The relief valve on our regulator needs a housing that holds its spring, sets its opening pressure and lets the gas out.

Everything is measured from the hexagon face of the nozzle that carries it. The nozzle has an M12 x 1 spigot, 8 mm long, and a 6 mm gas bore. The closing disc is 10.8 mm in diameter and 3 mm thick, with its face at 13.6 mm when shut. Its 7 mm stem ends at 25.8 mm, and the disc must stop after lifting 2.3 mm. The spring is 9.5 mm outside, sits on the disc's back at 16.6 mm and should be 11.5 mm long; its rate is 2.9 N/mm.

The opening pressure, about 7.5 bar on 31 mm², is set on test gas by turning this part, then fixed for good. Leave 1.5 mm for turning in. 20,000 a year.

Turning the part is the adjustment, so a spanner has to grip it: 16 mm hexagon brass, C360, turned and bored from one end. One turn shortens the spring by 1 mm and adds 2.9 N / 31 mm² = 0.9 bar. Thread compound locks the setting.

The cap starts 1.5 mm off the nozzle's hexagon and is 28.6 mm long. Its M12 x 1 thread is 9 mm deep, so the 8 mm spigot never bottoms. The 11 mm bore guides the disc with 0.1 mm a side. The bore's floor lies at 28.1 mm: it sets the spring to 11.5 mm and stops the stem after 2.3 mm.

One 4.5 mm cross drilling makes two blow-off holes of 32 mm² together, more than the nozzle's 28 mm². Their far edge lines up with the disc's face at full lift, so they are then fully open. A 2.5 mm hole in the 2 mm end wall vents the spring room. At full lift the 7 mm stem covers it; if gas that creeps past the disc then builds up pressure behind it, this pushes the stem off the floor and opens the hole again.

CAD program (FreeCAD, mm):

```python
"""Relief cap. z = 0 is its open end, 1.5 mm off the nozzle's hexagon face, so heights here are 1.5 mm less than in the brief."""

from math import cos, radians, sin, tan

import FreeCAD as App
import Part
from FreeCAD import Vector

FINE = 1  # pitch of the small metric threads
RELIEF_M = 12
BLEED_D = 2.5
RELIEF_AF = 16
RELIEF_SPIGOT = 8
LIP_H = 6
SEAL_BITE = 0.4
DISC_T = 3
RELIEF_LIFT = 2.3
BLOW_D = 4.5
RELIEF_SPRING = dict(wire=1, outer=9.5, active_coils=5, free_length=19.5, fitted_length=11.5)
RELIEF_SET = 1.5  # the cap stands off the hexagon: it is turned on a rig until the valve opens at 7.5 bar (0.9 bar a turn), and locked
CAP_TAP = RELIEF_SPIGOT + 1
DISC_Z = RELIEF_SPIGOT - RELIEF_SET + LIP_H - SEAL_BITE
BLOW_Z = DISC_Z + RELIEF_LIFT - BLOW_D / 2
RELIEF_DEEP = DISC_Z + DISC_T + RELIEF_SPRING["fitted_length"]
RELIEF_WALL = 2


def hexagon(af, z0, z1):
    """Hexagon bar with its corners turned off at 30 degrees."""
    corner, flat = af / cos(radians(30)), 0.97 * af
    drop = (corner + 1 - flat) / 2 * tan(radians(30))
    points = [
        Vector(corner / 2 * cos(radians(a)), corner / 2 * sin(radians(a)), z0)
        for a in range(0, 360, 60)
    ]
    bar = Part.Face(Part.makePolygon(points + points[:1])).extrude(Vector(0, 0, z1 - z0))
    return bar.common(spun((0, z0), (flat, z0), (corner + 1, z0 + drop), (corner + 1, z1 - drop), (flat, z1), (0, z1)))


def spun(*corners):
    """A solid of revolution through (diameter, z)."""
    points = [Vector(d / 2, 0, z) for d, z in corners]
    profile = Part.Face(Part.makePolygon(points + points[:1]))
    return profile.revolve(Vector(0, 0, 0), Vector(0, 0, 1), 360)


cap = hexagon(RELIEF_AF, 0, RELIEF_DEEP + RELIEF_WALL)
cap = cap.cut(Part.makeCylinder((RELIEF_M - FINE) / 2, RELIEF_DEEP))
cap = cap.cut(Part.makeCylinder(RELIEF_M / 2, CAP_TAP))
cap = cap.cut(Part.makeCylinder(BLEED_D / 2, RELIEF_DEEP + RELIEF_WALL))
# blow-off holes
cap = cap.cut(Part.makeCylinder(BLOW_D / 2, 2 * RELIEF_AF, Vector(0, -RELIEF_AF, BLOW_Z), Vector(0, 1, 0)))

result = cap.removeSplitter()
Part.show(result)
```
